This is the moving contact of one breaker pole, a rocker on a carrier. Sizes are from its pin when closed: x forward, y up.

- It turns on a 2 mm pin, between faces 1.72 mm apart.
- It meets a fixed silver tip, 4 mm across and facing down, at (−13.5, 3.6).
- A coil spring, 4.2 mm outside and 3.1 inside, presses down on it at (4.5, 1.4) and must not slip off. It gives 13.1 N as drawn, and 1.9 N less for each mm that its seat on the arm sinks; the play of the pivots lets the seat sink 1.1 mm. At least 4 N should reach the tip.
- As the carrier opens, the arm turns 13° relative to it, tip upward, then stops on the carrier's 2.2 mm post at (3.3, −3.8).
- In a short circuit a hammer strikes it from above at x −3.6. The hammer has freed the latch by the time it gets down to y 1.7.
- It carries 10.5 A continuously, through a braid welded to its side at (−7.2, −0.5).
- We need 400,000 a year.

The arm carries current, spring force and hammer blow in one flat piece. It is blanked from 1.52 mm copper, which leaves 0.1 mm of play on each side, and silver plated, because bare copper would oxidise at the contact.

It works on edge. The spring sits 4.5 mm from the pin and the tip 13.5, so a spring with a free length of 16 mm would put 13.1 × 4.5 / 13.5 = 4.4 N on the tip without play. With the play of the pivots it would give only 13.1 − 1.1 × 1.9 = 11.0 N, and 3.7 N at the tip, 0.3 N less than the 4 N needed. The spring's designer is therefore asked for a free length of 17 mm, with the same wire and coils: that gives 11.0 + 1.9 = 12.9 N, and 12.9 × 4.5 / 13.5 = 4.3 N at the tip. Its seat on the arm stays at y 1.4. Where the arm steps down beside the pin it is about 4.3 mm high, and bending there is only some 10 MPa (4.3 × 10.8 / 4.7).

Between tip and braid the smallest section is about 3.4 × 1.52 = 5.2 mm², or 2 A/mm² at 10.5 A.

The contact end rises 1.9 mm above the edge next to it, so that only it meets the silver. That lower edge, at y 1.7, takes the hammer.

A 2.3 mm wide tang stands 2 mm up into the spring and keeps it in place. The tail's underside is set to land on the post after 13 degrees.

CAD program (build123d, mm):

```python
"""Contact arm. The main spring presses on its tail, between pin and pivot: that both closes the contact and opens the carrier."""

from math import atan2, cos, degrees, dist, hypot, radians, sin, tan
from build123d import *

def polar(r, angle, centre=(0, 0)):
    return centre[0] + r * cos(radians(angle)), centre[1] + r * sin(radians(angle))


def heading(a, b):
    return degrees(atan2(b[1] - a[1], b[0] - a[0]))


def less(a, b):
    return a[0] - b[0], a[1] - b[1]


PIVOT = (42.5, 34)
ARM_PIN = (34.5, 37.3)
POST, POST_R = (-4.7, -0.5), 1.1  # on the carrier: stop of contact arm and trip lever
CONTACT, ARM_T, ARM_HOLE, ANVIL = (21, 40.9), 1.52, 2.15, 1.7
WIPE = 13  # the arm's turn on the carrier once the tips touch: 3.1 at the tip, of which the play of the pivots takes 1.8
MAIN_SPRING_AT = (39, 38.7)
CUT = Mode.SUBTRACT


def turn_at(a, b, c):
    return (heading(b, c) - heading(a, b) + 180) % 360 - 180


def outline(*corners):
    """A face through corners (x, y) or (x, y, radius)."""
    marks = []
    for a, b, c in zip(corners[-1:] + corners[:-1], corners, corners[1:] + corners[:1]):
        r, turn = b[2] if len(b) > 2 else 0, turn_at(a, b, c)
        back, inward = r * tan(radians(abs(turn) / 2)), heading(a, b) + turn / 2 + (90 if turn > 0 else -90)
        marks.append([polar(back, heading(b, a), b), polar(hypot(r, back) - r, inward, b), polar(back, heading(b, c), b)])
    arcs = [Edge.make_three_point_arc(*m) for m in marks if dist(m[0], m[2]) > 1e-6]
    lines = [Edge.make_line(m[2], n[0]) for m, n in zip(marks, marks[1:] + marks[:1]) if dist(m[2], n[0]) > 1e-6]
    face = Face(Wire.combine(lines + arcs)[0])
    return face if face.normal_at().Z > 0 else -face


def arm_corners():
    (u, v), (tang, seat) = less(CONTACT, ARM_PIN), less(MAIN_SPRING_AT, ARM_PIN)
    post = less(POST, less(ARM_PIN, PIVOT))
    under = polar(hypot(*post), heading((0, 0), post) + WIPE)[1] + POST_R
    tail = [(2.9, under, 1), (5.9, under, 0.8), (6.4, seat, 0.3), (tang + 1.15, seat, 0.2), (tang + 1.15, seat + 2, 0.7),
            (tang - 1.15, seat + 2, 0.7), (tang - 1.15, seat, 0.2), (2.2, seat, 0.2)]
    nose = [(-9.3, ANVIL, 2), (u + 1.8, v, 2), (u - 1.8, v, 2), (u - 4.4, 1.3, 0.8), (u - 3, -0.7, 1), (-6, -2.1, 2)]
    return [*tail, (1.3, 2.6, 1.5), (-1.4, 2.6, 1.5), (-2.7, ANVIL, 0.5), *nose, (-2, -2.7, 2), (1.7, -2.7, 1.5)]


with BuildPart() as arm:
    with BuildSketch(Plane.XY.offset(-ARM_T / 2)):
        add(outline(*arm_corners()))
        Circle(ARM_HOLE / 2, mode=CUT)
    extrude(amount=ARM_T)

result = arm.part
```
